Each front caster of a robotic mower rolls on two of these, one on either side of a thin arm. Together they should look and roll like a ball. Datum: the middle of the arm, on the wheel axle's line; z runs outward (mm).
- The axle stands 43 above the ground. It is 8 across and ends at z 30.
- A flanged bronze bush, 12 across and 12 long, is pressed in from the arm's side; its flange, 16 x 2, lies at z 4.3 to 6.3.
- A clip 14 across sits on the axle at z 26.3 and holds the wheel on. It must be reachable from outside, but not stand out.
- Load up to 180 N on one half, 133 rpm, wet grass and grit.
- The caster must swivel without cutting into the turf.
- 240,000 a year.

A wheel that swivels on turf must have no edge, so the outside curves from radius 43 beside the arm to under 18 at z 33. The rim beside the arm has a round of 1: a square corner there, at the full radius, would scrape the turf as the caster swivels. The round takes only 0.1 off the radius. Acetal, in a black grade for outdoor use, resists grit and blows, and injection moulding makes the shape in one shot. A half weighs 51 g, 10 more than in PA6.

Solid, it would sink and weigh too much. I hollow it from the arm's side to a skin of 3.2, tied to the hub by six webs. The hollow and the hub both open along the axle, so a plain two-part mould will do. It splits at the largest radius, where the rim's round begins, and the cavity's ridges for the grooves reach past the split to the rim's face.

On firm ground the load comes in near the largest radius, close to the arm. The bush sits right there. Its seat narrows to 11.9, which grips the bush by 0.1 after an easy start. PA6 would take blows better still, but that grip wouldn't last in it: outdoors it takes up water and grows by about 1%, which opens the seat by 0.12 and leaves the bush loose. Acetal grows by only some 0.2%, or 0.02 here. On a day 25 degrees warmer it also outgrows the bronze by 0.03, so 0.05 of the grip is left; a seat of 11.95 would have none. Beyond the bush the bore stays wide; only its last 3 mm close to 8.3, still clear of the axle.

A recess 7 deep in the outer end hides the clip and leaves room to push it on. Twenty-four shallow grooves, 1.4 deep at the most, give the tread some hold, so that the ball turns rather than slides.

The part in CadQuery (millimetres):

```python
"""Caster ball, in black acetal (POM)."""

import math
import cadquery as cq


def tan(degrees):
    return math.tan(math.radians(degrees))


CASTER_R = 43
BALL_IN, BALL_OUT, BALL_HUB, BALL_GROOVES = 4.3, 33, 26, 24
BUSH_SEAT = 5.95  # the bush is 0.1 tight, as acetal grows a little when wet and warm


def curve(depth, z0, z1):
    heights = [z0 + (z1 - z0) * math.sin(math.pi * k / 12) for k in range(7)]
    return [((CASTER_R + 0.1 - depth) * math.sqrt(1 - ((z - 2) / (34 - depth)) ** 2), z) for z in heights]


outer, inner = curve(0, BALL_IN, BALL_OUT), curve(3.2, BALL_IN, BALL_OUT - 4.6)

# half a ball, hollow toward the arm
ball = (
    cq.Workplane("XZ")
    .moveTo(*outer[0])
    .spline(outer[1:], includeCurrent=True)
    .polyline(
        [
            (14, BALL_OUT),
            (13.6, BALL_HUB),
            (4.15, BALL_HUB),
            (4.15, BALL_HUB - 3),
            (5.5, BALL_HUB - 3),
            (5.7, BALL_IN + 12),
            (BUSH_SEAT, BALL_IN + 12),
            (BUSH_SEAT, BALL_IN + 6.5),
            (6.15, BALL_IN + 2),
            (8.8, BALL_IN + 2),
            (9, BALL_HUB - 3),
            (16.4, BALL_HUB - 3),
            (16.7, inner[-1][1]),
            inner[-1],
        ],
        includeCurrent=True,
    )
    .spline(inner[-2::-1], includeCurrent=True)
    .close()
    .revolve(360, (0, 0, 0), (0, 1, 0))
)

# the rim beside the arm, which would scrape the turf
ball = ball.edges(cq.selectors.RadiusNthSelector(-1)).fillet(1)

web_foot = 1.1 - 26 * tan(0.6)
web = (
    cq.Workplane("XZ")
    .polyline([(8, BALL_IN + 4), (41, BALL_IN + 4), (37.5, 16), (27, 26.6), (15, 30), (15, BALL_HUB - 2), (8, BALL_HUB - 2)])
    .close()
    .extrude(2, both=True)
    .intersect(
        cq.Workplane("YZ")
        .polyline([(-web_foot, 5), (web_foot, 5), (1.1, 31), (-1.1, 31)])
        .close()
        .extrude(45)
    )
)
for k in range(6):
    ball = ball.union(web.rotate((0, 0, 0), (0, 0, 1), 60 * k + 7.5))

# the shallow tread
groove = (
    cq.Workplane("XY")
    .center(CASTER_R + 0.9, 0)
    .circle(4.4 / 2)
    .extrude(26)
    .rotate((CASTER_R + 0.9, 0, BALL_IN), (CASTER_R + 0.9, 1, BALL_IN), -9)
)
for k in range(BALL_GROOVES):
    ball = ball.cut(groove.rotate((0, 0, 0), (0, 0, 1), 360 * k / BALL_GROOVES))

result = ball
```
